- Outer wall of a driverless truck's right gull-wing door. 30 a year.
- Datum: x forward from the rear axle, y outward from the centreline, z from the floor.
- Plan, outside: x −445, y 797; −445, 1000; −330, 1115; 455, 1115; 578, 1000; 578, 797.
- Deck at z 610. A welded cap joins at z 1420; at the rear it joins at z 1537 inboard of y 883.
- Charging pocket: x −200 to 280, z 892 to 1026.
- Service hatch: plate 474 x 193 mm in an opening of 477 x 196 mm, middle at x 40, z 1165.
- Two latches at x −179 and 339, z 805: bodies 95 x 55 mm, studs M5 at ±56 mm.
- Start button: 22 mm, x −128, z 1297.
- Signal lamp, seen from side and rear: x −252 round to −385, z 1137 to 1310.
- Gas springs push the end walls with 430 N each.

The wall wraps round two bevelled corners. I bend it from one blank of 2 mm DC01, with four bends of 2 mm inside radius, so that the bends stiffen the door and no corner needs a weld. DC01 bends cleanly and takes powder coat well.

The lower edge is at z 614, 4 mm clear of the deck. The rear wall rises in one piece to z 1537, where the cap's slope begins.

All openings are cut in the flat blank. The charging opening matches its pocket, 480 x 134 mm, and leaves a 41 mm strip under the hatch. The latches get 96 x 56 mm cut-outs with 5.5 mm stud holes, and the button a 22.3 mm hole. The lamp's window is 173 mm high and runs through the rear bend, so the light shows to the side and to the rear.

The spring forces need more than 2 mm sheet, so the end walls stay whole where pads will be welded on.

The part in OpenSCAD (millimetres):

```openscad
// Door wall right. It is drawn as a left wall and mirrored at the end: Y points to the truck's left here, so the finished wall lies at negative y.

$fn = 96;
eps = 0.1;

HALF = 1115;  // half the width
TAIL_X = -445;
TAIL_BEVEL = 115;
BUTTON_HOLE = 22.3;
SHEET = 2;
HEM_Z = 614;
SHOULDER_Z = 1420;
ROOF_Z = 1615;
WING_X = 578;
ROOF_FRONT = 451;
SHOULDER_IN = 232;
ROOF_BEVEL = 78;
SIDE_FRONT = 455;  // where the side turns into the front bevel
DOOR_Y = 795;
DOOR_GAP = 4;
LAMP_X = -252;
LAMP_BACK_X = -385;
LAMP_Z = [1137, 1310];
CHARGE_X = [-200, 280];
CHARGE_Z = [892, 1026];
HATCH_RIGHT = [40, 1165, 477, 196];
LATCHES_X = [-179, 339];
LATCH_Z = 805;
LATCH_CUT = [96, 56];
LATCH_STUDS = [-56, 56];
DOOR_BUTTON = [-128, 1297];
CLEAR_M5 = 5.5;  // ISO 273 medium

BEND = 2 * SHEET;  // outer radius of the bends
SEAM = 0.05;       // gap to the roof sheets at the welded seams

HUNG_Y = DOOR_Y + DOOR_GAP / 2;
ROOF_REAR = TAIL_X + ROOF_BEVEL;
ROOF_HALF = HALF - SHOULDER_IN;
LAMP_EDGE_Y = HALF + LAMP_BACK_X - (TAIL_X + TAIL_BEVEL);  // where the lamp pocket ends on the rear bevel

// Outside of the wall from the rear to the front; both ends run on past HUNG_Y
PLAN = [
    [TAIL_X, HUNG_Y - 20],
    [TAIL_X, HALF - TAIL_BEVEL],
    [TAIL_X + TAIL_BEVEL, HALF],
    [SIDE_FRONT, HALF],
    [WING_X, HALF - TAIL_BEVEL],
    [WING_X, HUNG_Y - 10],
    [WING_X, HUNG_Y - 20]
];

function along(i) = (PLAN[i + 1] - PLAN[i]) / norm(PLAN[i + 1] - PLAN[i]);
function outward(i) = [-along(i).y, along(i).x];

// Distance from a plan corner to where its bend begins
function tangent(i) = BEND * tan(acos(along(i - 1) * along(i)) / 2);

// How far a sheet stays back from an edge where the facets turn by this angle
function setback(angle) = SHEET * tan(angle / 2) + SEAM;

// Top of an upright facet below the roof facet that rises to this roof corner
function top_z(i, roof) =
    SHOULDER_Z - setback(atan2(abs(cross(along(i), roof - PLAN[i])), ROOF_Z - SHOULDER_Z));

module outline(inset) {
    offset(r = BEND - inset) offset(delta = -BEND) polygon(PLAN);
}

module sheet_plan() {
    difference() {
        outline(0);
        outline(SHEET);
        translate([TAIL_X - 10, HUNG_Y - 50])
            square([WING_X - TAIL_X + 20, 50]);
    }
}

// Space above an upright facet and the bends at its ends
module above_facet(i, roof) {
    a = PLAN[i] - along(i - 1) * tangent(i);
    b = PLAN[i + 1] + along(i + 1) * tangent(i + 1);
    z = top_z(i, roof);
    translate([0, 0, z])
        linear_extrude(ROOF_Z + 1 - z)
            polygon([
                a + 5 * outward(i - 1),
                a - 3 * outward(i - 1),
                b - 3 * outward(i + 1),
                b + 5 * outward(i + 1)
            ]);
}

// Space above the rear facet, which reaches up under the roof bevel
module above_rear() {
    bend_y = PLAN[1].y - tangent(1);
    top = ROOF_Z - ROOF_BEVEL - setback(45);
    slope = PLAN[1].y + SHOULDER_Z - setback(acos(1 / sqrt(3))) * sqrt(2);  // y + z on the sloping edge
    translate([TAIL_X - 1, 0, 0])
        rotate([90, 0, 90])
            linear_extrude(SHEET + 2)
                polygon([
                    [HUNG_Y - 1, top],
                    [slope - top, top],
                    [bend_y, slope - bend_y],
                    [PLAN[1].y + 1, slope - bend_y],
                    [PLAN[1].y + 1, ROOF_Z + 1],
                    [HUNG_Y - 1, ROOF_Z + 1]
                ]);
}

module folded_sheet() {
    difference() {
        translate([0, 0, HEM_Z])
            linear_extrude(ROOF_Z - HEM_Z) sheet_plan();
        above_rear();
        for (i = [1, 2]) above_facet(i, [ROOF_REAR, ROOF_HALF]);
        for (i = [3, 4]) above_facet(i, [ROOF_FRONT, ROOF_HALF]);
    }
}

module rounded_rectangle(size, r) {
    offset(r = r) square([size.x - 2 * r, size.y - 2 * r], center = true);
}

// Openings in the side, drawn in x and z
module side_openings() {
    translate([HATCH_RIGHT[0], HATCH_RIGHT[1]])
        rounded_rectangle([HATCH_RIGHT[2], HATCH_RIGHT[3]], 4);
    translate(DOOR_BUTTON) circle(d = BUTTON_HOLE);
    for (x = LATCHES_X)
        translate([x, LATCH_Z]) {
            rounded_rectangle(LATCH_CUT, 3);
            for (stud = LATCH_STUDS)
                translate([stud, 0]) circle(d = CLEAR_M5);
        }
    translate([CHARGE_X[0], CHARGE_Z[0]])
        square([CHARGE_X[1] - CHARGE_X[0], CHARGE_Z[1] - CHARGE_Z[0]]);
}

module door_wall() {
    difference() {
        folded_sheet();
        translate([0, HALF + eps, 0])
            rotate([90, 0, 0])
                linear_extrude(SHEET + 2 * eps) side_openings();
        // the lamp's window runs round the corner
        translate([0, 0, LAMP_Z[0]])
            linear_extrude(LAMP_Z[1] - LAMP_Z[0])
                polygon([
                    [LAMP_X, HALF + 5],
                    [LAMP_X, LAMP_EDGE_Y - 20],
                    [LAMP_BACK_X + 20, LAMP_EDGE_Y - 20],
                    [LAMP_BACK_X - 60, LAMP_EDGE_Y + 60]
                ]);
    }
}

mirror([0, 1, 0]) door_wall();
```
